Behind the brake of an electric cylinder, an encoder's spring bracket needs a fixed base. Taking the shaft's centre as datum, three standoffs with M3 threads stand on a 39 mm circle at 30, 150 and 270 degrees, and the bracket's two feet are held by M3 × 4 screws at 21.5 mm to the left and right, put in from the encoder's side. The encoder's 18 mm shaft collar must pass through the middle during fitting. Everything lies in a cover of 52 mm bore, and two thin leads run past along its wall. The base only resists the encoder's small friction torque. Output is 1,000 cylinders a year, one in each.

All the features lie in one plane and the load is slight, so a flat plate is enough. It is laser-cut from 3.04 mm sheet in 5052-H32, which needs no tool, and then drilled and tapped.

The thickness serves the bracket's screws: they are put in from one side, so the M3 threads are in the plate itself and get about six turns. The standoff holes are 3.4 mm clearance holes.

The disc is 45 mm across, which leaves 3.5 mm to the cover for the leads. Only the bracket's feet need more width, so two ears, 7.5 mm wide, reach out to 50.5 mm overall and stay 0.75 mm clear of the cover. A 21 mm hole in the middle passes the 18 mm collar with 1.5 mm all round.

The part in CadQuery (millimetres):

```python
"""Encoder plate."""

import math
import cadquery as cq

M3 = 3
M3_CLEAR = 3.4
BRAKE_PCD = 39
STANDOFF_ANGLES = (30, 150, 270)
PLATE_D, PLATE_T, PLATE_BORE, PLATE_EAR_D = 45, 3.04, 21, 7.5  # stock sheet
ARM_PITCH = 43


def polar(radius, angle):
    return radius * math.cos(math.radians(angle)), radius * math.sin(math.radians(angle))


STANDOFFS = [polar(BRAKE_PCD / 2, a) for a in STANDOFF_ANGLES]
ARM_SCREWS = [(ARM_PITCH / 2, 0), (-ARM_PITCH / 2, 0)]

plate = (
    cq.Workplane("XY")
    .circle(PLATE_D / 2)
    .extrude(PLATE_T)
    .union(cq.Workplane("XY").slot2D(ARM_PITCH + PLATE_EAR_D, PLATE_EAR_D).extrude(PLATE_T))
)
plate = plate.cut(cq.Workplane("XY").circle(PLATE_BORE / 2).extrude(PLATE_T))
plate = plate.cut(cq.Workplane("XY").pushPoints(STANDOFFS).circle(M3_CLEAR / 2).extrude(PLATE_T))
plate = plate.cut(cq.Workplane("XY").pushPoints(ARM_SCREWS).circle(M3 / 2).extrude(PLATE_T))

result = plate
```
